The rover's battery has to stay put over bumps and come out in under a minute. The pack is 46 x 140 x 46 mm and weighs 590 g; at 3 g it pushes with 17 N. Two hook-and-loop straps, 20 mm wide and 1.5 mm thick, hold it down, 40 mm to each side of its middle.

Origin on the floor under the pack's middle, x to the rear, y along the pack. The floor has M4 threads at x = ±38, y = 0. The pack's connector, a mated plug and socket of 32 x 8 x 16 mm together, must be held with its centre at (16, 79, 33) and its length along x. Only the front half, the socket, is fixed; the pack's plug comes off to the rear, and unplugging pulls with up to 40 N along x. The pack leaves to the rear over a bar whose top is 20 mm above the floor, after being lifted no more than 18 mm. Three rovers a year, one each.

Tray, strap ways and connector post in one piece suit powder printing, in PA12. The pocket is 47.2 × 141.2 mm, 0.6 mm of play all round, with 2.5 mm walls up to 14 mm. The walls stop the pack from sliding; the straps keep it down.

The base is 5 mm thick, because the straps run under it in tunnels 2 mm high and 22 mm wide. The walls are cut away there, so the straps lie straight against the pack. With its bottom at 5 mm, the pack clears the 20 mm bar after an 18 mm lift.

Two ears, 2.5 mm thick, carry the floor screws on 12 mm washers. A window in the base saves powder.

A post at the pack's end holds the connector's socket in a slot with 0.4 mm of play, where it is glued; the plug half stays free. It is 14 mm long in the direction of the pull, so 40 N gives only about 2 MPa.

The model, in CadQuery:

```python
"""Battery cradle. Locates the pack on the floor. Two straps pass under its base, and a post at one end holds the pack's socket"""

import cadquery as cq

PRINT_PLAY = 0.4
LARGE_WASHER = {3: (3.2, 9, 0.8), 4: (4.3, 12, 1), 5: (5.3, 15, 1)}  # ISO 7093; on plastic they keep the pressure under 15 MPa
CLEAR = {2.5: 2.9, 3: 3.4, 4: 4.5, 5: 5.5}  # clearance holes
PANEL_R = 3
BATTERY = (46, 140, 46)
BATTERY_R = 3
CRADLE_WALL, CRADLE_BASE, CRADLE_H, CRADLE_PLAY, CRADLE_SCREW_X, CRADLE_EAR = 2.5, 5, 14, 0.6, 38, 20
STRAP_W = 20
STRAP_Y = 40
STRAP_TUNNEL = 2
XT60, XT60_AT, HOLDER_L = (32, 8, 16), (16, 79, 33), 14  # the pack's mated plug and socket, on the cradle


def plate_outline(length, width, holes=(), radius=PANEL_R):
    """A rounded rectangle with groups of holes: (diameter, points)."""
    outline = cq.Sketch().rect(length, width).vertices().fillet(radius).reset()
    for d, points in holes:
        outline = outline.push(points).circle(d / 2, mode="s").reset()
    return outline


CRADLE_SCREWS = [(-CRADLE_SCREW_X, 0), (CRADLE_SCREW_X, 0)]

inside = (BATTERY[0] + 2 * CRADLE_PLAY, BATTERY[1] + 2 * CRADLE_PLAY)
outside = [size + 2 * CRADLE_WALL for size in inside]

body = cq.Workplane("XY").placeSketch(plate_outline(*outside, radius=5)).extrude(CRADLE_H)
ears = (
    cq.Workplane("XY")
    .placeSketch(plate_outline(2 * CRADLE_SCREW_X + LARGE_WASHER[4][1], CRADLE_EAR, [(CLEAR[4] + PRINT_PLAY, CRADLE_SCREWS)]))
    .extrude(CRADLE_WALL)
)
holder = cq.Workplane("XY", origin=(XT60_AT[0] - XT60[0] / 2, XT60_AT[1], 0)).box(
    HOLDER_L, XT60[1] + 2 * CRADLE_WALL, XT60_AT[2] + XT60[2] / 2 + CRADLE_WALL, centered=(False, True, False)
)
socket = cq.Workplane("XY", origin=(0, XT60_AT[1], XT60_AT[2] + PRINT_PLAY / 2)).box(
    BATTERY[0], XT60[1] + PRINT_PLAY, XT60[2] + PRINT_PLAY
)
pocket = (
    cq.Workplane("XY", origin=(0, 0, CRADLE_BASE))
    .placeSketch(plate_outline(*inside, radius=BATTERY_R))
    .extrude(CRADLE_H)
)
window = (
    cq.Workplane("XY")
    .placeSketch(plate_outline(BATTERY[0] - 14, 2 * STRAP_Y - STRAP_W - 10, radius=5))
    .extrude(CRADLE_BASE)
)
tunnels = (
    cq.Workplane("XY")
    .pushPoints([(0, -STRAP_Y), (0, STRAP_Y)])
    .box(outside[0], STRAP_W + 2, STRAP_TUNNEL, centered=(True, True, False))
)
strap_slots = (
    cq.Workplane("XY")
    .rarray(BATTERY[0] + CRADLE_EAR, 2 * STRAP_Y, 2, 2)
    .box(CRADLE_EAR, STRAP_W + 2, CRADLE_H, centered=(True, True, False))
)

result = (
    body.union(ears)
    .union(holder)
    .cut(socket)
    .cut(pocket)
    .cut(window)
    .cut(tunnels)
    .cut(strap_slots)
)
```
